- Stationary plate that joins the nine cylinders of a pump's turning barrel to inlet and outlet in turn.
- Datum: port cover's face and shaft axis. Angles count from the outlet's middle, in the direction of rotation, which never changes.
- Cover: round-ended galleries on a 29 mm radius, their arcs reaching 66° either side of 0° (outlet, 6 mm wide) and 180° (inlet, 8 mm).
- Barrel: nitrided iron, 84 mm across, its face 6 mm from the cover. Its windows are 5 mm wide on the same radius, with arcs of ±10°.
- Location: a 40 mm bearing cup stands 3 mm proud of the cover; a 4 mm dowel stands 3.5 mm proud at 90°, radius 37 mm.
- Outlet up to 270 bar, inlet down to 0.9 bar absolute, 3,000 rpm, in mineral oil.
- Piston thrust presses the barrel on with 20.1 kN on average.
- Yearly need: 1,500.

The plate must seal against a turning iron barrel without letting the oil push that barrel off. CuAl10 bronze suits the sliding contact. The disc is turned, its openings are milled and its faces lapped.

- **Sealing land, radius 24.25 to 33.75 mm:** taking half pressure across its margins, the outlet side pushes back with π/2 x (32.6² - 25.4²) x 27 MPa = 17.7 kN, less than the 20.1 kN. Carried on to the 42 mm edge, the field would lift the barrel. A gutter 0.8 mm deep therefore drains the land, and six outer pads steady the barrel.
- **Outlet in three openings:** undivided, its outer wall would be spread by 27 MPa x 6 x 57.6 mm = 9.3 kN. Two 6 mm bridges tie it. The inlet has no such pressure and stays one long opening, which helps suction.
- **Notches, 1.5 x 0.8 mm:** they start about 5 mm before outlet and inlet, so pressure changes gradually.
- **Blind dowel hole:** the plate cannot be fitted back to front.

The part in build123d (millimetres):

```python
"""Valve plate.

The origin lies on the shaft axis in the face toward the barrel; Z points to the cover, whose face is at Z = 6.
X points to the outlet's middle, and the barrel turns from X toward Y.
"""

import math
from build123d import *

Z = Vector(0, 0, 1)
UP = (Align.CENTER, Align.CENTER, Align.MIN)
POINT = 140  # drill point
JOINT_Z = 132
REAR_BEARING = dict(bore=17, outside=40, width=13.25, cone=12, cup=11, roller=5.4, rollers=14, angle=13.134, lean=11.054, apex=-66.056, reach=74.325)  # 30203
BARREL_D = 84
PLATE_Z = 126
KIDNEY_R = 29
KIDNEY_W = 5
KIDNEY_ARC = 66
PLATE_PORTS = [(-KIDNEY_ARC, -36), (-14, 14), (36, KIDNEY_ARC), (180 - KIDNEY_ARC, 180 + KIDNEY_ARC)]
NOTCHES, NOTCH_W = [(start - 13, start) for start in (-KIDNEY_ARC, 180 - KIDNEY_ARC)], 1.5
LAND_R, GUTTER_W, BACK_DRAIN_W, RELIEF, PADS = (24.25, 33.75), 4, 10, 0.8, 6
PLATE_PIN, PLATE_HOLE = (0, 37), (4.2, 4)  # blind, so that the plate fits one way only


def turned(outline, mode=Mode.ADD, at=Location()):
    with BuildSketch(Plane.XZ) as section:
        with BuildLine():
            for a, b in zip(outline, outline[1:] + outline[:1]):
                RadiusArc(a[:2], b[:2], -b[2]) if len(b) == 3 else Line(a[:2], b)
        make_face()
    add(at * revolve(section.sketch, Axis.Z, mode=Mode.PRIVATE), mode=mode)


def drilled(at, along, d, depth, thread=0, thread_depth=0, flat=False):
    tip = 0 if flat else d / 2 / math.tan(math.radians(POINT / 2))
    mouth = [(thread / 2, 0), (thread / 2, thread_depth), (d / 2, thread_depth)] if thread else [(d / 2, 0)]
    turned([(0, 0), *mouth, (d / 2, depth), (0, depth + tip)], Mode.SUBTRACT, Plane(at, z_dir=along).location)


def kidney(start, end, width):
    with BuildSketch() as slot:
        SlotArc(Edge.make_circle(KIDNEY_R, start_angle=start, end_angle=end), width)
    return slot.sketch


def make_ring(bore, outside, length):
    with BuildPart() as ring:
        Cylinder(outside / 2, length, align=UP)
        Hole(bore / 2)
    return ring.part


PLATE_BORE = REAR_BEARING["outside"] + 0.1

with BuildPart() as plate:
    add(make_ring(PLATE_BORE, BARREL_D, JOINT_Z - PLATE_Z))
    with BuildSketch():  # reliefs leave the sealing land and the outer support pads
        Circle(LAND_R[1] + GUTTER_W)
        with PolarLocations(BARREL_D / 2, PADS):
            Rectangle(4 * GUTTER_W, GUTTER_W)
        Circle(LAND_R[1], mode=Mode.SUBTRACT)
        Circle(LAND_R[0])
        add([kidney(*notch, NOTCH_W) for notch in NOTCHES])
    extrude(amount=RELIEF, mode=Mode.SUBTRACT)
    with BuildSketch(Plane.XY.offset(JOINT_Z - PLATE_Z)):  # drains round the outlet's land keep the field behind the plate small
        Circle(LAND_R[1] + GUTTER_W)
        Circle(LAND_R[1], mode=Mode.SUBTRACT)
        Circle(LAND_R[0])
        split(bisect_by=Plane.YZ)
        Rectangle(BACK_DRAIN_W, 2 * BARREL_D)
    extrude(amount=-RELIEF, mode=Mode.SUBTRACT)
    for port in PLATE_PORTS:
        extrude(kidney(*port, KIDNEY_W), JOINT_Z - PLATE_Z, dir=Z, mode=Mode.SUBTRACT)
    drilled((*PLATE_PIN, JOINT_Z - PLATE_Z), -Z, *PLATE_HOLE, flat=True)

result = plate.part
```
